Four measuring gauges of up to 1.5 kg each hang in a flat carrier beside a cabinet's worktop, and this part joins that carrier to the cabinet's top rail. Taking the middle line of the rail's 8 mm T-slot as datum, the rail's top is 20 mm above it and a 10 mm worktop lies on that, flush with the rail's face; the carrier's underside is 22.5 mm above the datum, and its five M6 screws stand 15 mm out from the rail's face at a pitch of 112.5 mm. The gauges hang 110 mm out and the carrier weighs about 2 kg, which together give 8 N m about the rail's face; 20 a year are needed, and coolant may drip on them.

A plain bar does this job: 6061-T6, 30 x 45 mm and 470 mm long, sawn, milled and anodised. The five carrier screws span 450 mm, so 10 mm remains beyond the outer ones. The bar's top stands 2.5 mm above the rail's, so a square back would also meet the worktop's edge, with no play there: a worktop that stands out by a few tenths of a millimetre would keep the bar off the rail and tilt the carrier. The upper back edge therefore has a 4 mm chamfer along its whole length, which leaves 1.5 mm free at the worktop's underside.

Two M8 screws, 142 mm apart, go through the bar into slot nuts on the rail's slot line. That line runs at half the bar's height, so the load pries over the lower edge with a 22.5 mm lever. 8 N m / 0.0225 m is 356 N, or about 180 N per screw, which is little for M8. The heads sit in counterbores 11 mm deep and stay below the face.

The top face has the five M6 threads, 17 mm deep, placed clear of the M8 bores.

The part in OpenSCAD (millimetres):

```openscad
// Rack beam.

$fn = 96;

RACK_LENGTH = 470;
RACK_WIDTH = 30;
RACK_HEIGHT = 45;
RACK_BOLTS = 142;
RACK_CHAMFER = 4;  // keeps the back clear of the worktop's edge
BAYS = 4;
COMB_SCREW_X = -15;
COMB_SCREWS = [for (k = [0 : BAYS]) (k / BAYS - 0.5) * (RACK_LENGTH - 20)];

// M8 rack bolts
BOLT_CLEAR = 9;
BOLT_HEAD = 13 + 0.5;
BOLT_SUNK = 11;

// M6 comb screws
SCREW_D = 6;
SCREW_PITCH = 1;
SCREW_DEPTH = 17;

eps = 0.01;

// Bores start at the origin and run along +z.
module counterbored(d, depth, head, sunk) {
    translate([0, 0, -1]) cylinder(d = head, h = sunk + 1);
    translate([0, 0, -1]) cylinder(d = d, h = depth + 1 + eps);
}

module tapped(d, pitch, depth) {
    translate([0, 0, -1]) cylinder(d = d, h = depth + 1);
    translate([0, 0, -1]) cylinder(d = d - pitch, h = depth + 2 * pitch + 1);
}

module rack_bolt_holes() {
    for (y = [-RACK_BOLTS / 2, RACK_BOLTS / 2])
        translate([-RACK_WIDTH, y, 0])
            rotate([0, 90, 0])
                counterbored(BOLT_CLEAR, RACK_WIDTH, BOLT_HEAD, BOLT_SUNK);
}

module rack_holes() {
    rack_bolt_holes();
    for (y = COMB_SCREWS)
        translate([COMB_SCREW_X, y, RACK_HEIGHT / 2])
            rotate([180, 0, 0])
                tapped(SCREW_D, SCREW_PITCH, SCREW_DEPTH);
}

module beam() {
    difference() {
        rotate([90, 0, 0])
            linear_extrude(height = RACK_LENGTH, center = true)
                polygon([
                    [-RACK_WIDTH, -RACK_HEIGHT / 2],
                    [0, -RACK_HEIGHT / 2],
                    [0, RACK_HEIGHT / 2 - RACK_CHAMFER],
                    [-RACK_CHAMFER, RACK_HEIGHT / 2],
                    [-RACK_WIDTH, RACK_HEIGHT / 2]
                ]);
        rack_holes();
    }
}

beam();
```
